- Right wall of a bench machine's base; 60 a year, indoors.
- Datum: x outward from the inner face, y from the deck's front edge, z from the bench.
- Spans y 12 to 977, up to z 160; outer face x 20.
- Inside, five bars: M6 at z 133 and 149; y 18.35, 130, 480, 830, 970.65.
- Outside, columns at y 385 and 508: M8 at ±17, 6 mm pins between, z 35 and 105. Side pull 130 N at z 475.
- Post: M6, y 35, same heights; lead z 135.
- Nose tongue inside the wall: y 64 and 90, z 65; 16 high, 8 thick.
- Sliding plate: 3.04 thick, underside z 19, edge x −25.
- Feet: M8, x −16, y 90 and 920, z 15; 300 N each.
- Rear panel: M4, x 10, z 35 and 105.
- Cable hole: 31 mm, y 446.5, z 70.
- M4 at z 105: shelf y 157 and 227; earth inside, y 950.

Everything along this wall repeats one section, so it is a 6063 extrusion, 965 mm long, sawn and then drilled.

It is hollow, with a 3 mm inner wall and a 2.1 mm outer skin. Two solid ribs, 13 mm high, lie at z 35 and 105, so the column and post threads run through the full 20 mm. A 130 N side pull puts 130 x 440 / 70 = 817 N on the upper row of two M8 screws, about 410 N each.

The bar screws' heads sink 17 mm and bear on the inner wall. The hollow between the ribs, z 41.5 to 98.5, takes the tongue behind the skin.

The ledge at the foot has a groove 3.44 mm high, 0.4 more than the sliding plate. Beside the groove it is 9.5 mm thick and takes the feet's threads.

The part in FreeCAD (millimetres):

```python
"""Right side."""

import math
import FreeCAD as App
import Part
from FreeCAD import Vector

X, Y, Z = Vector(1, 0, 0), Vector(0, 1, 0), Vector(0, 0, 1)
BOTH = (-1, 1)
PANEL_T = 3.04
THREAD_PITCH = {2: 0.4, 3: 0.5, 4: 0.7, 5: 0.8, 6: 1.0, 8: 1.25}
TAP_DRILL = {2: 1.6, 3: 2.5, 4: 3.3, 5: 4.2, 6: 5.0, 8: 6.8}
CLEARANCE = {2: 2.4, 3: 3.4, 4: 4.5, 5: 5.5, 6: 6.6, 8: 9.0}
COUNTERBORE = {3: 6.5, 4: 8.2, 5: 10, 6: 11, 8: 14}
LEAD_IN = 0.4
FRAME_PIN = (6, 16)
DECK, SKIRT, FLOOR = 160, 10, 19
BASE_HALF, SIDE_T, SIDE_WALL, SIDE_SKIN = 330, 20, 3, 2.1
INNER_HALF = BASE_HALF - SIDE_T
SIDE_FRONT, SIDE_REAR = 12, 977
FLOOR_TOP, DECK_UNDER = FLOOR + PANEL_T, DECK - PANEL_T
PANEL_GAP = 0.4
LEDGE_W, LEDGE_ROOT, LEDGE_LIP, LEDGE_TOP, FLOOR_HALF = 33, 9, 30, 24.5, 285  # the floor plate slides out to the rear in the ledges' grooves
RIB_Z, RIB_H = (35, 105), 13  # solid ribs that take the column and post screws
BAR_T = 12.7
FRONT_BAR_Y, REAR_BAR_Y, BED_BAR_Y = SIDE_FRONT + BAR_T / 2, SIDE_REAR - BAR_T / 2, (130, 480, 830)
BAR_SCREW_Z = (-8, -24)  # from the bar's top
TONGUE_Z = 65
TONGUE_SIDE_SCREWS = (64, 90)
FOOT_X = 294
FOOT_Y = (90, 920)
FOOT_H = 15
LOOM_HOLE_D, LOOM_HOLE_Z = 31, 70  # the gantry's looms enter between the columns
SIDE_EARTH_Y = 950
GANTRY_MID = 446.5
WEB_Y = 362
COLUMN_Y = 23
COLUMN_SCREW_Y = 17
COLUMN_AT = (WEB_Y + COLUMN_Y, 2 * GANTRY_MID - WEB_Y - COLUMN_Y)
POST_Y = 35
POST_LEAD_Z = 135
SCALE_AT = (408, 192, 78)
SHELF_SCREWS = 70


def span(size, middle=0):
    return middle - size / 2, middle + size / 2


def rectangle(u, v, radius=0):
    return [(u[0], v[0], radius), (u[1], v[0], radius), (u[1], v[1], radius), (u[0], v[1], radius)]


def outline(corners, y):
    """A face at y through square corners (x, z) or (x, z, radius)."""
    points = [Vector(p[0], y, p[1]) for p in corners]
    ends, arcs = [], []
    for k, corner in enumerate(corners):
        point = points[k]
        radius = corner[2] if len(corner) > 2 else 0
        if not radius:
            ends.append((point, point))
            arcs.append(None)
            continue
        back = (points[k - 1] - point).normalize() * radius
        ahead = (points[(k + 1) % len(points)] - point).normalize() * radius
        start, end = point + back, point + ahead
        middle = point + (back + ahead) * (1 - math.sqrt(0.5))
        ends.append((start, end))
        arcs.append(Part.Arc(start, middle, end).toShape())
    edges = []
    for k, arc in enumerate(arcs):
        edges.append(Part.LineSegment(ends[k - 1][1], ends[k][0]).toShape())
        if arc:
            edges.append(arc)
    return Part.Face(Part.Wire(edges))


def prism(corners, limits):
    """Extrudes a list of corners (x, z) along y."""
    return outline(corners, limits[0]).extrude(Y * (limits[1] - limits[0]))


def rod(d, spots, way, length):
    return [Part.makeCylinder(d / 2, length, Vector(*p), way) for p in spots]


def hole(kind, d, spots, way, depth):
    """Holes of one kind: drill, counterbore, thread, blind thread (its tap drill goes three pitches further) or seat."""
    tools = rod(d, spots, way, depth)
    if kind == "blind thread":
        tools += rod(TAP_DRILL[d], spots, way, depth + 3 * THREAD_PITCH[d])
    if kind == "seat":
        tools += [Part.makeCone(d / 2 + LEAD_IN, d / 2, LEAD_IN, Vector(*p), way) for p in spots]
    return tools


def drilled(d, spots, way, depth):
    return hole("drill", d, spots, way, depth)


def counterbored(d, spots, way, depth):
    return hole("counterbore", d, spots, way, depth)


def cleared(m, spots, way, depth, sink=0):
    """Clearance holes for M screws, counterbored by sink."""
    tools = drilled(CLEARANCE[m], spots, way, depth)
    if sink:
        tools += counterbored(COUNTERBORE[m], spots, way, sink)
    return tools


def tapped_through(m, spots, way, depth):
    return hole("thread", m, spots, way, depth)


def tapped(m, spots, way, depth):
    return hole("blind thread", m, spots, way, depth)


def pin_seats(spots, way, pin):
    """H7 seats in which pins are tight."""
    return hole("seat", pin[0], spots, way, pin[1] / 2)


def side_section(hand):
    """A hollow plank with two solid ribs and a grooved ledge for the floor and the feet; x = 0 is its inner face."""
    edges = [SKIRT + SIDE_WALL, *[z + s * RIB_H / 2 for z in RIB_Z for s in BOTH], DECK - SIDE_WALL]
    groove, roof = FLOOR_HALF + 1 - INNER_HALF, FLOOR_TOP + PANEL_GAP
    shell = [(0, SKIRT, 1), (SIDE_T, SKIRT, 1), (SIDE_T, DECK, 2), (0, DECK, 1), (0, FLOOR, 1), (-LEDGE_ROOT, FLOOR, 1), (-LEDGE_ROOT, LEDGE_TOP, 1), (-LEDGE_LIP, LEDGE_TOP, 0.5),
             (-LEDGE_LIP, roof, 0.5), (groove, roof), (groove, FLOOR), (-LEDGE_W, FLOOR, 0.5), (-LEDGE_W, FOOT_H, 0.5), (0, FOOT_H)]
    voids = [rectangle((SIDE_WALL, SIDE_T - SIDE_SKIN), edges[k:k + 2], 1.5) for k in (0, 2, 4)]
    return [[(hand * p[0], *p[1:]) for p in loop] for loop in (shell, *voids)]


hand = 1

outer, inward = hand * SIDE_T, X * -hand
shell, *voids = side_section(hand)
side = prism(shell, (SIDE_FRONT, SIDE_REAR))

tools = [prism(void, (SIDE_FRONT, SIDE_REAR)) for void in voids]
tools += cleared(6, [(outer, y, DECK_UNDER + z) for y in (FRONT_BAR_Y, *BED_BAR_Y, REAR_BAR_Y) for z in BAR_SCREW_Z], inward, SIDE_T, SIDE_T - SIDE_WALL)
tools += tapped_through(8, [(outer, y + s * COLUMN_SCREW_Y, z) for y in COLUMN_AT for s in BOTH for z in RIB_Z], inward, SIDE_T)
tools += pin_seats([(outer, y, z) for y in COLUMN_AT for z in RIB_Z], inward, FRAME_PIN)
tools += drilled(5.2, [(outer, y, TONGUE_Z) for y in TONGUE_SIDE_SCREWS], inward, SIDE_SKIN)
tools += tapped_through(6, [(outer, POST_Y, z) for z in RIB_Z], inward, SIDE_T)
tools += drilled(LOOM_HOLE_D, [(outer, GANTRY_MID, LOOM_HOLE_Z)], inward, SIDE_T)
tools += cleared(6, [(outer, POST_Y, POST_LEAD_Z)], inward, SIDE_T)
tools += tapped(4, [(outer / 2, SIDE_REAR, z) for z in RIB_Z], Y * -1, 9)
tools += tapped_through(8, [(hand * (FOOT_X - INNER_HALF), y, FOOT_H) for y in FOOT_Y], Z, LEDGE_TOP - FOOT_H)
tools += tapped(4, [(0, SIDE_EARTH_Y, RIB_Z[1])], inward * -1, 10)
if hand > 0:
    tools += tapped(4, [(outer, y, RIB_Z[1]) for y in span(SHELF_SCREWS, SCALE_AT[1])], inward, 10)

for tool in tools:
    side = side.cut(tool)

result = side.removeSplitter()
Part.show(result)
```
